A drone's battery slides into the tail and must lock by itself, then come out again with one thumb. The latch goes on top of the battery. Datum: the middle of the battery's lid; x toward the nose, z up, millimetres.

1. The lid is PC-ABS, 130 long, and the latch is joined to it for good.
2. Home, the fuselage's tail wall crosses the lid with its inner face at x −52. There it has a notch 17.2 wide, whose upper edge lies 6.0 above the lid.
3. The battery's end stands out of the tail to x −65. The thumb has only that part.
4. The battery weighs about 0.65 kg and pulls back with up to 15 N in flight.
5. Thousands of openings, no tools, outdoors.
6. 4,000 a year.

One springy leaf can do it all: lock, release and thumb piece. It is moulded in PC-ABS, like the lid, so the two can be welded.

The leaf is 16 mm wide and 2.5 mm thick, and lies 3.2 mm above the lid. It starts from an 8.5 mm foot and runs about 27 mm back to a barb just inside the tail wall, then on to x −64 for the thumb.

The barb stands 1.4 mm above the notch's edge. Its front is a ramp, so the leaf dips by itself as the battery slides in. Its rear face is upright and takes the 15 N.

To release, the barb must go down 1.4 mm. The strain is 3 × 2.5 × 1.4 / (2 × 27²) = 0.7 %, low enough for thousands of openings, and the thumb needs about 7 N. A harder push only lands the leaf on the lid, which protects it.

CAD program (CadQuery, mm):

```python
"""Pack latch. Leaf on the battery's lid. Its barb catches behind the tail wall; a thumb on its end presses it free."""

import cadquery as cq

SKIN = 1.6
RIM_Z = -14
KEEL_Z = -52
HULL = [(0, 43, 0, 1), (95, 43, 0.17, 1), (158, 20, 1, 1), (158, 0, 1, 0), (-130, 0, -1, 0)]  # sides of the rim: a point and the outward normal
PACK = (130, 70, 42)
PACK_X = -75
PACK_TOP = KEEL_Z + SKIN + PACK[2]
LATCH_WIDE, LATCH_GAP, LATCH_THICK, LATCH_PLAY, BARB = 16, 3.2, 2.5, 0.3, 1.4
LATCH_TOP = PACK_TOP + LATCH_GAP + LATCH_THICK + LATCH_PLAY  # the edge that it catches behind

catch = HULL[-1][0] - PACK_X + SKIN + 0.1 * (LATCH_TOP + BARB - RIM_Z) + 0.2
end, root, foot, top = 1 - PACK[0] / 2, catch + 27, 10, LATCH_GAP + LATCH_THICK
tip = top + LATCH_PLAY + BARB
barb = [(catch + 6, top), (catch + 0.8, tip), (catch, tip), (catch, top)]
latch = (
    cq.Workplane("XZ", origin=(0, LATCH_WIDE / 2, 0))
    .polyline([
        (end, LATCH_GAP), (root, LATCH_GAP), (root + 1.5, 0), (root + foot, 0),
        (root + foot, LATCH_THICK), (root + 4.5, LATCH_THICK), (root + 3, top), *barb, (end, top),
    ])
    .close()
    .extrude(LATCH_WIDE)
    .edges(cq.selectors.NearestToPointSelector((root, 0, LATCH_GAP)))
    .fillet(1)
    .edges(cq.selectors.NearestToPointSelector((root + 4.5, 0, LATCH_THICK)))
    .fillet(1)
    .edges(cq.selectors.NearestToPointSelector((root + 3, 0, top)))
    .fillet(2)
)

result = latch
```
